We need a coupling between a valve's stem and its floating ball, 600 a year. Positions are along the stem's axis from the ball's centre.

The ball has a slot 46 by 55.2 mm with 7 mm corners, open from a flat at 69 mm down to its 100 mm bore, which must stay clear. The coupling goes in through that bore and out through the slot. It turns the ball by the 46 mm width; along the other side the ball slides 0.6 mm either way.

The stem ends in a hexagon 29.97 mm across flats, from 56 to 85 mm, with an 8 mm pin, 40 long, across it at 76. The pin takes only end thrust, 4.8 kN outward. A ring of 1.6 mm wire must keep it from falling out. Thrust rings, 35.4 by 47.4 mm, lie against the coupling at 85 mm, in a 48 mm bore.

Torque: 430 Nm, or 1,070 in a jam. The medium is gritty liquor.

A jam loads the ends of the tongue's flanks to about 250 MPa, so I make this from strain-hardened 316 bar, turned, milled and broached.

The tongue is 45.9 by 54 mm with 7 mm corners, which gives 0.1 of play for turning and 1.2 for sliding. It runs from 53 to 70 mm: 3 mm clear of the bore, and 16 mm deep in the slot.

The head is 45 mm round, so it passes through the 46 mm slot at assembly. Its end face at 85 mm meets the thrust rings on 606 mm², and 4.8 kN gives 8 MPa.

The 30 mm hexagon goes right through, so that a broach can pass. The pin's hole is 8.4 mm, which is clear of the pin, so the hexagon takes all the torque. A groove 42 mm in diameter and 1.85 wide crosses the ends of that hole, and the wire in it shuts the pin in.

The model, in CadQuery:

```python
"""Driver: the coupling between the stem and the ball. The origin is the ball's centre and the stem runs toward -z, so a position of 85 mm is z = -85."""

from math import cos, radians, sin, sqrt
import cadquery as cq

BALL_FLAT = 69
STEM_HEX = 30
DRIVER_HEAD, DRIVER_FOOT, DRIVER_TOP, DRIVER_PIN = (46, 54), 53, 85, 76
TONGUE_PLAY = 0.1
TONGUE_R = 7
PIN_FIT = (8.03, 8.4)  # the pin slips into the stem and is clear in the driver, so it takes no torque
DRIVER_D, RING_GROOVE = 45, (42, 0.925 - DRIVER_PIN, -0.925 - DRIVER_PIN)


def disc(d, z0, z1, bore=0):
    profile = cq.Workplane("XY", origin=(0, 0, z0)).circle(d / 2)
    if bore:
        profile = profile.circle(bore / 2)
    return profile.extrude(z1 - z0)


def hexagon(flats, height):
    """With its flats toward x."""
    r = flats / sqrt(3)
    corners = [(r * cos(radians(a)), r * sin(radians(a))) for a in range(30, 390, 60)]
    return cq.Workplane("XY").polyline(corners).close().extrude(height)


tongue = (
    cq.Workplane("XY", origin=(0, 0, -DRIVER_FOOT))
    .rect(DRIVER_HEAD[0] - TONGUE_PLAY, DRIVER_HEAD[1])
    .extrude(DRIVER_FOOT - BALL_FLAT - 1)
    .edges("|Z")
    .fillet(TONGUE_R)
)
pin_hole = (
    cq.Workplane("YZ", origin=(0, 0, -DRIVER_PIN))
    .circle(PIN_FIT[1] / 2)
    .extrude(DRIVER_D / 2 + 1, both=True)
)

driver = (
    tongue
    .union(disc(DRIVER_D, -BALL_FLAT - 1, -DRIVER_TOP))
    .cut(disc(DRIVER_D, *RING_GROOVE[1:], RING_GROOVE[0]))
    .cut(hexagon(STEM_HEX, -DRIVER_TOP))
    .cut(pin_hole)
)

result = driver
```
